Users pull off a hot kettle's lid by this part with bare fingers, at up to 25 N. It also serves as the nut for everything clamped through the lid.

It stands on the small flat top of a steel collar, 12 mm across before its edge rounds off. Take that top as datum. An M4 screw comes up through the centre and ends 16.4 mm above it. The thread is to be a bought knurled metal insert, M4, 6 mm across and 10 mm long, and it should lie away from the steam that leaves below the collar.

The carrying handle passes 69 mm above the datum, and fingers need 30 mm under it. Yearly need: 200,000.

The fingers need an insulator that stands heat, so the knob is black phenolic. It is compression-moulded round the insert, which stands on the mould's core pin. The mould parts at the widest line.

It flares from a 13.5 mm neck to a head about 29 mm across, so fingers hook under it and don't rely on friction. At 32.5 mm high it leaves more than the 30 mm needed below the handle.

The insert starts 10 mm up, in the thick of the head and away from the steam. The screw then engages 16.4 - 10 = 6.4 mm of thread, 1.6 times its diameter, which is ample for 25 N and the clamping force.

The core pin leaves a hole through the neck that tapers from 6 to 5 mm. It clears the screw, releases from the mould and leaves a wall of nearly 4 mm at the foot.

The model, in FreeCAD:

```python
"""Knob."""

import math

import FreeCAD as App
import Part
from FreeCAD import Vector

KNOB_D, KNOB_NECK, KNOB_SIDE, KNOB_H = 29.5, 13.5, 29, 32.5
KNOB_FLANK, KNOB_EDGE = 75, 1.5  # radii
KNOB_HOLE = 4.5
INSERT_D, INSERT_L, INSERT_Z = 6, 10, 10  # the insert lies deep in the thick head, out of the steam
CORE_D = 6  # the pin that carries it cores the neck


def left_of(v):
    """Unit vector square to v in the XZ plane"""
    return Vector(-v.z, 0, v.x).normalize()


def arc(center, radius, start, end):
    middle = center + (start + end - center * 2).normalize() * radius
    return Part.Arc(start, middle, end).toShape()


def knob_form():
    rise = KNOB_H - KNOB_SIDE
    crown = ((KNOB_D / 2) ** 2 + rise**2) / (2 * rise)  # radius of the domed top, level at the axis
    top = Vector(0, 0, KNOB_H)
    bottom = Vector(0, 0, 0)
    neck = Vector(KNOB_NECK / 2, 0, 0)
    side = Vector(KNOB_D / 2, 0, KNOB_SIDE)

    chord = side - neck
    flank_center = (neck + side) * 0.5 + left_of(chord) * math.sqrt(KNOB_FLANK**2 - (chord.Length / 2) ** 2)
    crown_center = Vector(0, 0, KNOB_H - crown)

    # the rounded edge touches the flank and the crown from inside
    span = crown_center - flank_center
    to_flank, to_crown = KNOB_FLANK - KNOB_EDGE, crown - KNOB_EDGE
    along = (span.Length**2 + to_flank**2 - to_crown**2) / (2 * span.Length)
    across = math.sqrt(to_flank**2 - along**2)
    edge_center = flank_center + span * (along / span.Length) + left_of(span) * across
    flank_end = flank_center + (edge_center - flank_center) * (KNOB_FLANK / to_flank)
    crown_start = crown_center + (edge_center - crown_center) * (crown / to_crown)

    outline = Part.Wire(
        [
            Part.LineSegment(top, bottom).toShape(),
            Part.LineSegment(bottom, neck).toShape(),
            arc(flank_center, KNOB_FLANK, neck, flank_end),
            arc(edge_center, KNOB_EDGE, flank_end, crown_start),
            arc(crown_center, crown, crown_start, top),
        ]
    )
    return Part.Face(outline).revolve(Vector(0, 0, 0), Vector(0, 0, 1), 360)


def make_insert():
    """Its waist and its knurl anchor it in the knob; the knurl is drawn plain"""
    waist_base = Vector(0, 0, INSERT_L / 2 - 1)
    waist = Part.makeCylinder(INSERT_D / 2, 2, waist_base).cut(
        Part.makeCylinder(INSERT_D / 2 - 0.4, 2, waist_base)
    )
    return Part.makeCylinder(INSERT_D / 2, INSERT_L).cut(waist)


core = Part.makeCone(CORE_D / 2, KNOB_HOLE / 2 + 0.25, INSERT_Z)

knob = knob_form().cut(make_insert().translated(Vector(0, 0, INSERT_Z))).cut(core)

result = knob
Part.show(result)
```
